Two upright rails a year, one at each side of a rover's mast head, must each hang a 0.26 kg outdoor radio below that head. The head, whose lower edge is 12 mm below the lower of its two M4 cross screws, clamps the rail by those screws, 22 mm apart, which on one side also hold an antenna's foot; the radio has M4 threads 100 mm apart in its flat back, the upper one 90 mm below the lower head screw and in line with both; they lie 28 mm to one side of the radio's middle. The rover jolts with up to 3 g in any direction, outdoors in dust.

All four screws lie on one line, so the rail is a straight strip with round ends, cut by laser with its holes in one go. It needs no bend and no left or right version.

Sideways jolts decide the thickness, because they bend the strip across its flat. The radio pulls with 0.26 × 9.81 × 3 = 7.7 N, and its middle hangs 128 mm below the head's edge, which makes 980 Nmm. A section of 24 × 3.04 mm has a modulus of 37 mm³, so the stress is 26 MPa. The same pull acts 28 mm beside the strip's middle line and twists it with about 215 Nmm, which makes some 3 MPa of shear. Both are low for 6061-T6, and the strip still weighs only about 55 g.

The holes are 4.5 mm for M4. The 24 mm width leaves nearly 10 mm of metal on each side of them. The strip is 289 mm long and runs 20 mm past the lowest hole before its end begins to round.

The model, in FreeCAD:

```python
"""Radio rail, lying flat. y runs up the rail from the middle of the mast head, 10 mm above the lower head screw."""

import FreeCAD as App
import Part
from FreeCAD import Vector

THIN = 3.04
CLEAR = {2.5: 2.9, 3: 3.4, 4: 4.5, 5: 5.5, 6: 6.6, 8: 9}  # ISO 273 medium
RAIL_SCREWS = (-10, 12)
RADIO_Z = -150
RADIO_SCREW = 50

r = 12
low = RADIO_Z - RADIO_SCREW - 20
high = 45

outline = Part.Wire([
    Part.LineSegment(Vector(r, low, 0), Vector(r, high, 0)).toShape(),
    Part.Arc(Vector(r, high, 0), Vector(0, high + r, 0), Vector(-r, high, 0)).toShape(),
    Part.LineSegment(Vector(-r, high, 0), Vector(-r, low, 0)).toShape(),
    Part.Arc(Vector(-r, low, 0), Vector(0, low - r, 0), Vector(r, low, 0)).toShape(),
])
rail = Part.Face(outline).extrude(Vector(0, 0, THIN))

for z in (*RAIL_SCREWS, RADIO_Z - RADIO_SCREW, RADIO_Z + RADIO_SCREW):
    rail = rail.cut(Part.makeCylinder(CLEAR[4] / 2, THIN, Vector(0, z, 0)))

result = rail
Part.show(result)
```
